We need a stiffener for the ends of the steel columns that carry an overhead gantry. Each column is a 140 mm square tube with a 6 mm wall, welded at both ends to a 290 mm square flange, 15 mm thick, so the flange stands out 75 mm on every side. Four M16 bolts hold it, 115 mm from the column's centre both ways. One stiffener goes in the middle of each face, in the corner between tube and flange, where a weld bead already runs round the tube.

If the gantry runs into its end stops, a column end can see 6 kN m of bending. Tube and flange are mild steel, and the hall is dry. With eight to a column and six columns a machine, 20 machines a year take 960.

The bolts pull on the flange 115 - 70 = 45 mm outside the tube wall. At 6 kN m a pair of them pulls 6 / 0.23 = 26 kN, which tries to bend the flange by 1.2 kN m. The gusset passes that on to the column.

It lands in the middle of a flat 6 mm wall, where the tube gives way most easily. Over a height of 335 mm the couple is 1.2 / 0.335 = 3.6 kN; over 100 mm it would be 12 kN. So the gusset is tall and tapers from the flange's full 75 mm overhang to 18 mm at the top.

S235 plate, 10 mm thick, welds to both neighbours. Laser cutting gives the whole outline in one step, with nothing to bend or drill. The 10 mm snipe at the root clears the bead round the tube. The outer toe is left 10 mm high, so the beads along the gusset's two sides end on solid plate instead of a feather that would burn away. The toe is flush with the flange's edge, which leaves no ledge for a bead round it, so the side beads stop just short of that edge.

The part in FreeCAD (millimetres):

```python
"""Column gusset."""

import FreeCAD as App
import Part
from FreeCAD import Vector

GUSSET_W, GUSSET_TIP, GUSSET_H, GUSSET_T, SNIPE = 75, 18, 335, 10, 10


def gusset(w, tip, h, t):
    """A tapered rib, sniped at its root to clear the weld."""
    points = [(SNIPE, 0), (w, 0), (w, t), (tip, h), (0, h), (0, SNIPE)]
    profile = Part.makePolygon([Vector(x, y, 0) for x, y in points + points[:1]])
    return Part.Face(profile).extrude(Vector(0, 0, t))


def make_column_gusset():
    return gusset(GUSSET_W, GUSSET_TIP, GUSSET_H, GUSSET_T)


result = make_column_gusset()
Part.show(result)
```
